The black ABS head of a penguin bath toy needs an orange beak whose colour can't be chewed or worn off. From the tip of the rounded nose, the head has a socket 0.9 mm deep that follows its surface, 22.7 mm wide and from 6.5 mm above to 7.4 mm below the axis, with a tenon 7.0 mm wide and 2.4 mm high that stands out 2.6 mm; the beak may stand out up to 8 mm. It has to survive falls of 0.85 m on its tip and a 90 N pull in soapy water at 40 °C.

Colour that lasts means orange right through, so the beak is a moulding of its own. It is ABS because that bonds to the ABS head with solvent cement.

Its back copies the socket's floor and its edge follows the socket's outline with 0.05 mm for cement. The joint line is therefore sunk, with no edge for teeth or nails. A slot fits over the tenon and sets the beak level. Over a tenon 7.0 mm wide, its upper corners would cut up to 0.27 mm into the nostrils, where the black tenon would show, and beside them come within 0.1 mm of the skin. The slot is therefore 4.1 mm wide, which leaves 0.8 mm under the nostrils. The head's designer is asked to narrow the tenon from 7.0 to 4.0 mm to match; the beak doesn't fit over the wider one. The seat gives about 175 mm² of bond, so 90 N pulls with 90 / 175 = 0.51 MPa. The cemented joint is still to be pulled and dropped.

The beak stands out 6.7 mm and is rounded in all directions, which spreads a blow on the tip. A mouth line 0.5 mm wide and two shallow nostrils are moulded in, so neither needs printing. The back and the slot draw along the axis, but towards the tip the nostrils undercut that draw by about 0.3 mm, and the mouth line, which slopes by 6°, by about 0.1 mm. Before a plain two-plate mould will do, the nostrils must run out towards the tip at their full depth, and the mouth line's lower lip must be cut back by 0.15 mm. The model still has both undercuts.

CAD program (FreeCAD, mm):

```python
"""Beak. It points to -X, with Z up; the origin is on the head's axis, 59.5 behind the tip of the nose."""

import math
import FreeCAD as App
import Part
from FreeCAD import Vector

DRAFT = 0.7  # degrees, on bores, ribs and bosses
SLOPE = math.tan(math.radians(DRAFT))
CEMENT = 0.05  # bond line
HULL_R, HULL_DRAFT = 23.5, 1
NOSE = -59.5
FRONT = ((NOSE, 0), (-57, 7.5), (-52, 13.3), (-45, 18), (-35, 21.35), (-20, 23), (0, HULL_R))
WALL = 1.8
BEAK = ((7.2, 11.8, 7.8, -0.9, -8.5, 1), (4.9, 11.5, 7.5, -0.9, -8.2, 1), (2.9, 10.3, 7, -0.9, -7.8, 1), (1, 8.2, 6.1, -0.8, -7, 1), (-1.1, 6.1, 4.5, -0.6, -5.5, 0.9),
        (-3.4, 4.4, 3, -0.3, -3.8, 0.6), (-5.4, 2.9, 2.1, 0, -2.2, 0.3), (-6.4, 1.6, 1.4, 0.1, -1.1, 0.1), (-6.7, 0.5, 0.6, 0.2, -0.2, 0))
BEAK_FLANK = ((0.25, 0.91), (0.5, 0.6), (0.7, 0.35), (0.91, 0.24), (1, 0), (0.92, -0.25), (0.66, -0.6), (0.3, -0.9))  # shares of width and height
MOUTH_Z, MOUTH_W, MOUTH_TILT = -1.1, 0.5, 6
MOUTH_FLOOR = ((2.2, 9.5), (-0.8, 5.5), (-4.4, 3), (-5.9, 0))  # (x, y), from one end of the groove to the tip
NOSTRIL = (-2.4, 3.7, 1.9, 1)
BEAK_SEAT = ((0, 6.5), (1.6, 6.1), (3.2, 4.6), (4.7, 2.8), (6.6, 1.6), (9.6, 1.1), (11, 0.1), (11.3, -1.3), (10.4, -2.6), (8, -4.3), (4.8, -6), (2.1, -7.1), (0, -7.4))  # (y, z) on the head
BEAK_SUNK = 0.9  # in its socket
TENON = (4, 2.4, 2.6)  # width, height and length on the nose; at 7 wide its slot would break into the nostrils


def rib(x0, x1, width, height):
    """A block along X that tapers from its root at x0 to x1."""
    ends = []
    for x, inset in ((x0, 0), (x1, abs(x1 - x0) * SLOPE)):
        y, z = width / 2 - inset, height / 2 - inset
        ends.append(Part.makePolygon([Vector(x, -y, -z), Vector(x, y, -z), Vector(x, y, z), Vector(x, -y, z), Vector(x, -y, -z)]))
    return Part.makeLoft(ends, True, True)


def hull(profile):
    """Half a hull as one solid."""
    points = [Vector(x, y, 0) for x, y in profile]
    knots = [0.0]
    for a, b in zip(points, points[1:]):
        knots.append(knots[-1] + a.distanceToPoint(b))

    # A cubic spline with fixed end tangents; its inner poles are moved until it runs through the points
    first, last = Vector(0, 1, 0), Vector(1, math.tan(math.radians(HULL_DRAFT)), 0)
    poles = [points[0], points[0] + first * (knots[1] / 3), *points[1:-1],
             points[-1] - last * ((knots[-1] - knots[-2]) / 3), points[-1]]
    line = Part.BSplineCurve()
    line.buildFromPolesMultsKnots(poles, [4] + [1] * (len(knots) - 2) + [4], knots, False, 3)
    for _ in range(100):
        for k in range(1, len(points) - 1):
            line.setPole(k + 2, line.getPole(k + 2) + points[k] - line.value(knots[k]))

    rim = Part.makePolygon([points[-1], Vector(points[-1].x, 0, 0), points[0]])
    section = Part.Face(Part.Wire([line.toShape(), rim]))
    return section.revolve(Vector(0, 0, 0), Vector(1, 0, 0), 360)


def tenon(nose, size, play=0):
    """The tenon on a nose; with play, the socket for it."""
    width, height, length = size
    return rib(nose + WALL - 0.2, nose - length - 2 * play, width + 2 * play, height + 2 * play)


def beak_body(nose, rows, nostril):
    """A beak's outer shape, which runs on into the head."""
    rings = []
    for x, half, top, mid, bottom, pinch in rows:
        side = []
        for u, v in BEAK_FLANK:
            full = pinch + (1 - pinch) / math.hypot(u, v)
            side.append((half * u * full, mid + v * full * (top - mid if v > 0 else mid - bottom)))
        ring = [(0, bottom), *side[::-1], (0, top), *((-y, z) for y, z in side)]
        curve = Part.BSplineCurve()
        curve.interpolate(Points=[Vector(nose + x, y, z) for y, z in ring], PeriodicFlag=True,
                          Parameters=[float(k) for k in range(len(ring) + 1)])
        rings.append(Part.Wire([curve.toShape()]))
    body = Part.makeLoft(rings, True, False, False, 8)

    x, y, z, r = nostril
    for side in (1, -1):
        x_dir, z_dir = Vector(-1, side, 1), Vector(1, 0, 1)
        sphere = Part.makeSphere(r)
        sphere.Placement = App.Placement(Vector(nose + x, side * y, z), App.Rotation(x_dir, z_dir.cross(x_dir), z_dir, "ZXY"))
        body = body.cut(sphere)

    floor = [Vector(x, y, 0) for x, y in (*MOUTH_FLOOR, *((x, -y) for x, y in MOUTH_FLOOR[-2::-1]))]
    curve = Part.BSplineCurve()
    curve.interpolate(floor)
    front = Part.makePolygon([floor[-1], Vector(-10, floor[-1].y, 0), Vector(-10, floor[0].y, 0), floor[0]])
    section = Part.Face(Part.Wire([curve.toShape(), front]))
    up = Vector(0, 0, MOUTH_W / 2)
    groove = section.extrude(up).fuse(section.extrude(-up)).removeSplitter()
    groove.Placement = App.Placement(Vector(nose, 0, MOUTH_Z), App.Rotation(Vector(0, 1, 0), MOUTH_TILT))
    return body.cut(groove)


def beak_outline(nose, seat):
    """The line in which a beak meets the head, drawn out along X."""
    wide = max(y for y, _ in seat)
    ring = [*seat, *((-y, z) for y, z in seat[-2:0:-1])]
    curve = Part.BSplineCurve()
    curve.interpolate(Points=[Vector(nose - wide, y, z) for y, z in ring], PeriodicFlag=True)
    return Part.Face(Part.Wire([curve.toShape()])).extrude(Vector(2 * wide, 0, 0))


def socket_floor(profile):
    """The head's surface, sunk for the beak."""
    return hull(profile).translated(Vector(BEAK_SUNK, 0, 0))


profile = FRONT
rows = BEAK
seat = BEAK_SEAT
nostril = NOSTRIL
tenon_size = TENON

solid = beak_body(profile[0][0], rows, nostril)
solid = solid.common(beak_outline(profile[0][0], seat))
solid = solid.cut(socket_floor(profile))
solid = solid.cut(tenon(profile[0][0], tenon_size, CEMENT))

result = solid
Part.show(result)
```
